A robot arm's internal harness must be held at two places, so that the twist of one joint doesn't creep into the next run. One clamp design should serve both.

The seat is flat, with two M3 threads 52 mm apart. From the midpoint between them, the leads lie side by side at these offsets (diameters in brackets), in mm: −18.0 (6.5), −11.7 (5.5), −5.4 (6.5), 0.1 (4, air tube), 5.2 (5.5), 11.0 (5.5), 16.0 (4) and 19.7 (3). The last is absent at the second place.

Every lead must be gripped, the thin ones too, without crushing the air tube. Room: 65 mm long, 13 mm wide with round ends, 12 mm high. Dry, indoors, near a warm motor. We need 300 a year.

A flat bar would grip the 6.5 mm leads and leave the 3 mm one loose. So a 4 mm wide rib under the roof has a step for each lead. Each step stands 0.5 mm lower than its lead's diameter, which presses every lead in by the same depth, and is cut 0.6 mm wider than the lead; where neighbouring cuts overlap, the taller one stands. The leads must therefore be laid in this order.

On both sides of the rib the gap opens to its full 6.6 mm height, so only the rib bites. The gap is 43 mm wide and the roof 2.4 mm thick. The body is 61 × 9 × 9 mm with round ends.

The M3 heads sink into counterbores and bear on 4 mm of plastic. Sintered PA12 forms the steps without a tool and is tough enough for a small clamp.

CAD program (OpenSCAD, mm):

```openscad
// Harness saddle.

$fn = 96;
eps = 0.01;

CLEARANCE_M3 = 3.4;
BASE_SADDLE = [52, 43, 6.6];  // pitch, width, height
SADDLE_ROOF = 2.4;
// a stepped rib under the roof clamps each lead: its width, how far it presses in, and how much wider a step is cut than its lead
SADDLE_RIB = 4;
SQUEEZE = 0.5;
STEP_ROOM = 0.6;
COVER_GRIP = 4;

// A lead's diameter and its place across the flat run
LANES = [
    [6.5, -16.4],  // J2
    [5.5, -10.1],  // J4
    [6.5, -3.8],   // J3
    [4, 1.7],      // air
    [5.5, 6.8],    // J5
    [5.5, 12.6],   // J6
    [4, 17.6],     // bus
    [3, 21.3]      // bond
];
LANE_SHIFT = -1.6;  // added to each flat place, gives the lead's offset from the midpoint between the screws

// An opening of the given width and height, standing on the base line
module opening(width, height) {
    translate([-width / 2, -eps])
        square([width, height + eps]);
}

// Its rib has a step for each lead of the harness
module cable_saddle(pitch, width, height, lanes, shift = 0) {
    top = height + SADDLE_ROOF;

    difference() {
        linear_extrude(top)
            hull()
                for (x = [-pitch / 2, pitch / 2])
                    translate([x, 0])
                        circle(d = 9);

        // open runs on both sides of the rib
        for (y = [-1, 1] * (SADDLE_RIB + 3) / 2)
            translate([0, y, 0])
                rotate([90, 0, 0])
                    linear_extrude(3, center = true)
                        opening(width, height);

        // steps in the rib
        rotate([90, 0, 0])
            linear_extrude(SADDLE_RIB + 2 * eps, center = true) {
                opening(width, min([for (lane = lanes) lane[0]]) - SQUEEZE);
                for (lane = lanes)
                    translate([lane[1] + shift, 0])
                        opening(lane[0] + STEP_ROOM, lane[0] - SQUEEZE);
            }

        // counterbored screw holes
        for (x = [-pitch / 2, pitch / 2])
            translate([x, 0, 0]) {
                translate([0, 0, -eps])
                    cylinder(h = top + 2 * eps, d = CLEARANCE_M3);
                translate([0, 0, COVER_GRIP])
                    cylinder(h = top - COVER_GRIP + eps, r = 3);
            }
    }
}

cable_saddle(BASE_SADDLE[0], BASE_SADDLE[1], BASE_SADDLE[2], LANES, LANE_SHIFT);
```
